Please design the roller that follows the cam in a fast power switch. It turns on a hardened 6 mm dowel held at both ends by two plates, 6.6 mm apart. The cam between them is hardened steel, 6 mm thick, and will be cut to suit the diameter you choose. At one roller the next fixed piece begins 16 mm from the dowel's axis; at the other the plates end 12 mm from it.

Each operation lasts about 45 ms. The cam then presses the roller with about 0.9 kN at mid-stroke (35 N·m on the shaft). If the contacts stick, a stalled motor raises that to 3 kN.

It is greased at assembly, and the switch must come out of the cabinet before anyone can grease it again. 800 a year.

The line of contact with the cam is only 6 mm long. At 0.9 kN a 12 mm roller sees roughly 1 GPa there, and more at a stall. Soft steel or bronze would be dented, so the roller is 16MnCr5, turned, case hardened and ground on bore and tread. The tough core bears the sudden load.

A diameter of 12 mm leaves a 3 mm wall round the dowel and stays well inside the room at both places.

A plain bore is enough: 900 N on 6 × 6.4 mm is 23 MPa, and 78 MPa at a stall, with only short movements. Needles would take up the wall. The bore is 6.03 mm, which gives 0.03 mm of play for molybdenum grease.

The length is 6.4 mm. That covers the whole width of the cam and leaves 0.2 mm between the plates.

CAD program (FreeCAD, mm):

```python
"""Cam roller. Case hardened and ground; it runs on its pin in molybdenum grease."""

import FreeCAD as App
import Part
from FreeCAD import Vector

CAM_T = 6
ROLLER_D = 12
YOKE_PIN_D = 6
ROLLER_BORE = YOKE_PIN_D + 0.03
ROLLER_L = CAM_T + 0.4

outer = ROLLER_D
inner = ROLLER_BORE
length = ROLLER_L

roller = Part.makeCylinder(outer / 2, length)
bore = Part.makeCylinder(inner / 2, length + 2, Vector(0, 0, -1))

result = roller.cut(bore)
Part.show(result)
```
